Under the lower cargo bay of a delivery robot lies a circuit board, reached through a 136 × 96 mm window in the 4 mm floor plate. Design the cover for this window. Measured from its middle, the floor has M3 threads at (±73, ±53). A soft seal, squeezed to 1 mm, lies between floor and cover.

The cover forms part of the bay's floor. The liner beside it has its surface 7.5 mm above the floor plate at the bay's mouth, 72 mm ahead of the middle, and rises by 1° toward the rear. It leaves an opening whose rear edge is 64 mm behind the middle; there the opening is 168 mm wide and the liner's surface 9.9 mm above the floor plate. Toward the mouth the opening widens by 3° at each side. Nothing may stand above the liner's surface, or parcels would catch. Cargo weighs up to 10 kg, and drinks get spilt. The number needed is 3,000 a year.

Strength hardly matters here: 100 N in the middle of the 96 mm span gives 100 × 96 / 4 = 2,400 N mm, or about 4 MPa in a 5 mm plate. The step to the liner decides the thickness. With 1 mm of seal below, a 5 mm plate ends 6 mm above the floor. That is 1.7 mm under the liner's surface at the plate's front edge, and 3.9 mm under it at the rear, where a small parcel that is pushed in can catch on the liner's own edge.

Aluminium sheet keeps that thickness light and doesn't rust under spilt drink. It is laser-cut to 164 × 124 mm, which leaves 2 mm to the liner at the rear and at each side there; toward the front the side gaps widen to 8.6 mm. It overlaps the window by 14 mm all round, enough for the seal and the screws.

The four M3 screws are countersunk, so nothing stands up. Their cones go 1.9 mm deep, which leaves 3.1 mm of plate under them. The corners have a 5 mm radius, and tumbling takes the sharpness off the edges that hands and parcels touch.

The part in CadQuery (millimetres):

```python
"""Floor lid. z = 0 is its underside, 1 mm above the floor plate."""

import cadquery as cq

CLEAR = {2: 2.4, 3: 3.4, 4: 4.5, 5: 5.5, 6: 6.6}  # clearance holes, ISO 273 medium
SUNK_HEAD = 2.24  # a countersink for ISO 10642, in diameters
LID = (164, 124)
LID_T = 5
LID_SCREW = (73, 53)

lid = (
    cq.Workplane("XY")
    .box(*LID, LID_T, centered=(True, True, False))
    .edges("|Z")
    .fillet(5)
    .faces(">Z")
    .workplane(origin=(0, 0, LID_T))
    .rarray(2 * LID_SCREW[0], 2 * LID_SCREW[1], 2, 2)
    .cskHole(CLEAR[3], SUNK_HEAD * 3, 90)
)

result = lid
```
